- First gear of a toy quadcopter's rotor drive. It sits on the motor and turns the rotor gear at five to one.
- Datum: the motor's face, measured along its shaft.
- Motor shaft: 1.0 mm, knurled, 4.3 mm long. A boss 2.2 mm across stands 0.5 mm proud of the face.
- Mating gear: acetal, 50 teeth, module 0.3, 20° pressure angle, profile shift −0.3, at 9.05 mm centres. Its teeth lie from 1.0 to 3.2 mm, and can move 0.3 mm toward the motor.
- Peak torque 1.15 mN·m; up to 37,500 rpm.
- Dry air, no grease supply after assembly.
- 800,000 a year.

Five to one against 50 teeth means 10 teeth. So few would be badly undercut at 20°, so the profile is shifted outward by 0.3 module. The mating gear's −0.3 cancels this, and the centre distance stays standard apart from 0.05 mm of play.

The teeth run from 0.8 to 4.2 mm. That clears the motor's boss by 0.3 mm and covers the gear's whole face at rest. With the gear fully raised, 0.1 mm of its face overhangs.

Peak tooth force is 1.15 / 1.5 = 0.77 N. Over the 2.1 mm of face in mesh in flight, with a form factor of 0.3, the root sees 0.77 / (2.1 × 0.3 × 0.3) = 4.1 MPa, which is little for nylon. Nylon also runs well against acetal.

The bore is 0.98 mm, a light press that the shaft's knurl bites into, with a lead-in at both ends so that either end can go on first. It is injection moulded with teeth and bore in the same mould half, so they stay concentric.

The part in build123d (millimetres):

```python
"""Rotor pinion."""

import math
from build123d import *

MODULE = 0.3
PRESSURE_ANGLE = 20
SHIFT = 0.3
BACKLASH = 0.03
ROTOR_PINION = 10
PINION_GRIP = 0.02
ROTOR_MOTOR = (8, 16, 1, 4.3)  # can, length, shaft and its stand-out


def turned(outline):
    """The solid that an (r, z) outline sweeps about z."""
    with BuildPart() as part:
        with BuildSketch(Plane.XZ):
            Polygon(*outline, align=None)
        revolve(axis=Axis.Z)
    return part.part


def teeth(count, shift):
    """The outline of an involute spur gear, with a tooth on +x."""
    pitch, pressure = MODULE * count / 2, math.radians(PRESSURE_ANGLE)
    base, tip, root = pitch * math.cos(pressure), pitch + MODULE * (1 + shift), pitch - MODULE * (1.25 - shift)
    involute = lambda angle: math.tan(angle) - angle
    at_pitch = (MODULE * (math.pi / 2 + 2 * shift * math.tan(pressure)) - BACKLASH) / (2 * pitch)
    half = lambda r: at_pitch + involute(pressure) - involute(math.acos(min(base / r, 1)))
    edges = []
    for k in range(count):
        spot = lambda r, side, tooth=k: Vector(r, 0).rotate(Axis.Z, 360 * tooth / count + side * math.degrees(half(r)))
        middle = (max(base, root) + tip) / 2
        edges += [
            Edge.make_three_point_arc(spot(root, -1), spot(middle, -1), spot(tip, -1)),
            Edge.make_line(spot(tip, -1), spot(tip, 1)),
            Edge.make_three_point_arc(spot(tip, 1), spot(middle, 1), spot(root, 1)),
            Edge.make_line(spot(root, 1), spot(root, -1, k + 1)),
        ]
    return Face(Wire(edges))


def hub_bore(d, z0, z1):
    """A through bore with a lead-in at each end."""
    r, lead = d / 2, min(0.25, d / 8)
    return turned([(0, z0), (r + lead, z0), (r, z0 + lead), (r, z1 - lead), (r + lead, z1), (0, z1)])


count = ROTOR_PINION
motor = ROTOR_MOTOR

*_, shaft, stand_out = motor
with BuildPart() as part:
    extrude(Plane.XY.offset(0.8) * teeth(count, SHIFT), amount=stand_out - 0.9)
    add(hub_bore(shaft - PINION_GRIP, 0.8, stand_out - 0.1), mode=Mode.SUBTRACT)

result = part.part
```
